Where an adjustable axle leaves the robot's body, the side panel has a level slot 28 mm high and 41 mm long. The axle, with a 25 mm collar, can stand anywhere along 13 mm of that slot. Something has to close the opening at every position and give the axle's rubber seal a flat face to run on.

The seal's lip touches on a circle between 31 and 34 mm across, centred on the axle. The panel has two M4 nuts pressed in, 27 mm above and below the axle's height, at the middle of its travel. The tyre's side is 20 mm outside the panel. Expect mud and wet grass, but no load beyond the seal's light touch. Two pieces a year.

The cover must travel with the axle while its screws stay put, so the slots go in the cover. It is a flat 2 mm plate of 5052-H32, laser-cut and powder coated, 68 × 72 mm.

The 28 mm hole clears the collar by 1.5 mm all round and ends 1.5 mm inside the seal's contact circle, so the lip always runs on metal. Two level slots, 4.5 mm wide with 13 mm between end centres, lie 27 mm above and below. They give exactly the axle's travel.

The length follows from the panel's opening. With the axle at either end, the far end of the opening lies 27 mm from it. The plate reaches 34 mm, so it overlaps by 7 mm at worst. Plate and M4 screw heads together stand about 4 mm proud, well clear of the tyre.

CAD program (build123d, mm):

```python
"""Axle shield."""

import math
from build123d import *

PANEL_T = 2
M4_HOLE = 4.5
AXLE_HOLE, AXLE_SLIDE = 28, 13  # each idle axle slides outward and takes up two pitches of its chain
SHIELD_L, SHIELD_H, SHIELD_SCREWS = 68, 72, 54  # covers the idle axle's slot, behind the wheel
CORNER_R = 5
CUT = Mode.SUBTRACT


def ring_of(diameter, count, start=0, at=(0, 0)):
    return [(at[0] + diameter / 2 * math.cos(a), at[1] + diameter / 2 * math.sin(a)) for a in (math.radians(start + 360 * k / count) for k in range(count))]


def holes(points, diameter):
    """Cuts round holes in the open sketch."""
    with Locations(*points):
        Circle(diameter / 2, mode=CUT)


with BuildPart() as shield:
    with BuildSketch():
        RectangleRounded(SHIELD_L, SHIELD_H, CORNER_R)
        holes([(0, 0)], AXLE_HOLE)
        with Locations(*ring_of(SHIELD_SCREWS, 2, 90)):
            SlotCenterToCenter(AXLE_SLIDE, M4_HOLE, mode=CUT)
    extrude(amount=PANEL_T)

result = shield.part
```
